Water and dust must be kept from bare terminals inside a plastic insulator, to IP55, where four 8.9 mm silicone-insulated cables leave it. The insulator's mouth is 17.2 x 51 mm with 1.5 mm corners and 6 mm deep, and a flat plastic wall closes it from outside; the cables lie in a row along the mouth's length, 13 mm apart and centred on it, 9.7 mm from its front wall and 7.5 from its rear wall. The seal has to go on over terminals of 10 x 3 mm that are already welded to the cables, and the cables run warm at full load. We need 6,000 a year.

A single plug seals all four cables and the mouth. Silicone stays soft on warm cables and stretches over the terminals.

The holes are 8.3 mm, so they grip each cable by 0.3 mm all round. Their circumference, 26.1 mm, matches the 26 mm round a 10 x 3 terminal, so there the rubber mostly changes shape; it stretches more over the thicker weld. Chamfers of 0.5 mm lead the terminals in.

The plug's body has the mouth's size. Two ribs round it stand 0.7 mm proud and do the sealing; narrow ribs give way more easily than a full oversize face, and the second backs up the first. The plug is 5 mm thick in a 6 mm deep mouth, which leaves space for displaced rubber before the outer wall.

It is compression moulded and parted at an end face, so no flash crosses the ribs.

The model, in FreeCAD:

```python
"""Cable seal. A plug in the insulator's mouth. Two ribs seal on its wall and the holes on the wires; the outer wall keeps it in."""

import math

import FreeCAD as App
import Part
from FreeCAD import Vector

ROOT_R = 0.5
POLE_PITCH = 13
POLES = {net: (1.5 - i) * POLE_PITCH for i, net in enumerate(["N", "L1", "L2", "L3"])}
WIRE_D = 8.9
GLAND_Y, GLAND_Z, GLAND_R, GLAND_T = (-9.7, 7.5), 25.5, 1.5, 5
GLAND_RIB, GLAND_SLOPE, GLAND_SQUEEZE = 0.7, 35, 0.3


def about(middle, size):
    return middle - size / 2, middle + size / 2


def gland_outline(x, squeeze):
    """The rounded outline in the plane (y, z) at x, grown by squeeze."""
    r = GLAND_R + squeeze
    y0, y1 = GLAND_Y[0] + GLAND_R, GLAND_Y[1] - GLAND_R
    z1 = GLAND_Z - GLAND_R
    arcs = []
    for y, z, start in ((y1, z1, 0), (y0, z1, 90), (y0, -z1, 180), (y1, -z1, 270)):
        angles = [math.radians(start + turn) for turn in (0, 45, 90)]
        arcs.append([Vector(x, y + r * math.cos(a), z + r * math.sin(a)) for a in angles])
    edges = []
    for arc, following in zip(arcs, arcs[1:] + arcs[:1]):
        edges.append(Part.Arc(*arc).toShape())
        edges.append(Part.LineSegment(arc[2], following[0]).toShape())
    return Part.Wire(edges)


seal = Part.Face(gland_outline(0, 0)).extrude(Vector(GLAND_T, 0, 0))

rib_half = GLAND_T / 4
rib_foot = GLAND_RIB - rib_half * math.tan(math.radians(GLAND_SLOPE))
ribs = []
for x in about(GLAND_T / 2, GLAND_T / 2):
    sections = [
        gland_outline(x - rib_half, rib_foot),
        gland_outline(x, GLAND_RIB),
        gland_outline(x + rib_half, rib_foot),
    ]
    ribs.append(Part.makeLoft(sections, True, True))
seal = seal.multiFuse(ribs).removeSplitter()

for z in POLES.values():
    seal = seal.cut(Part.makeCylinder(WIRE_D / 2 - GLAND_SQUEEZE, GLAND_T, Vector(0, 0, z), Vector(1, 0, 0)))

# The rims of the holes are the only closed edges
seal = seal.makeChamfer(ROOT_R, [edge for edge in seal.Edges if edge.isClosed()])

result = seal
Part.show(result)
```
